In this drone motor the propeller and magnets are both fixed to an aluminium cap, so torque doesn't pass through the shaft. The shaft centres the cap in two bearings and holds it down against 142 N of lift.

From the motor's mounting face upward:

- lower ball bearing, 12 mm bore, 3 to 9 mm;
- upper one, the same, 27 to 33 mm;
- cap with a 12 mm bore from 33.8 to 41 mm, then a recess 16.2 mm wide up to its top at 43 mm, where the propeller lies flat.

The closed housing starts at 0, and nothing may touch it. A wave washer under the cap pushes on the upper inner ring, which must be free to slide. The cap and shaft go in as one unit, by hand, and must come out again for new bearings. A standard 12 × 1 mm circlip is available. Spray gets in. 800 a year.

Lift has to go from the cap to the lower bearing, and two features do that. A 16 mm head, 2 mm thick, lies in the cap's recess and is pulled up by it. A circlip groove, 11.5 mm in diameter and 1.1 mm wide, ends at 3 mm, so the ring bears on the lower bearing from below.

The two fits differ. In the cap the shaft is 12.04 mm, a press. Below 33 mm it is ground to 11.99 mm h6, a push fit in the bearings. The bell then goes in by hand and draws off again, and the washer can move the upper ring and preload both.

I use 420 stainless steel because spray gets in, turned, ground on the journal and blackened. The lower end is chamfered for entry and stops 0.4 mm above the housing. A 4 mm pilot bore, 8 mm deep, opens in the head.

The model, in FreeCAD:

```python
"""Motor shaft. Its head and circlip carry the thrust from the cap to the lower bearing."""

import FreeCAD as App
import Part
from FreeCAD import Vector

LEAD = 0.5
MOTOR_H = 43
SHAFT_D = 12
BEARING_Z = (3, 27)
RING_TOP = 33
SHAFT_HEAD_D, SHAFT_HEAD_T, SHAFT_PRESS, SHAFT_END, PILOT_D, PILOT_DEPTH = 16, 2, 0.04, 0.4, 4, 8  # fit
SHAFT_PLAY = 0.01  # the ground journal is a push fit in the inner rings, so that the washer moves them and the bell draws off
GROOVE_D = 11.5
GROOVE_W = 1.1
Z = Vector(0, 0, 1)


def spin(points):
    corners = [Vector(x, 0, z) for x, z in points]
    face = Part.Face(Part.makePolygon(corners + corners[:1]))
    return face.revolve(Vector(0, 0, 0), Z, 360)


def shaft_profile():
    r, seat, neck = (SHAFT_D - SHAFT_PLAY) / 2, (SHAFT_D + SHAFT_PRESS) / 2, MOTOR_H - SHAFT_HEAD_T
    return [(r - 0.3, SHAFT_END), (r, SHAFT_END + 0.3), (r, RING_TOP), (seat, RING_TOP + LEAD), (seat, neck), (SHAFT_HEAD_D / 2, neck), (SHAFT_HEAD_D / 2, MOTOR_H)]


groove = BEARING_Z[0]
part = spin([(0, SHAFT_END), *shaft_profile(), (0, MOTOR_H)])
part = part.cut(spin([(GROOVE_D / 2, groove - GROOVE_W), (SHAFT_D, groove - GROOVE_W), (SHAFT_D, groove), (GROOVE_D / 2, groove)]))
part = part.cut(Part.makeCylinder(PILOT_D / 2, PILOT_DEPTH, Vector(0, 0, MOTOR_H), -Z))

result = part
Part.show(result)
```
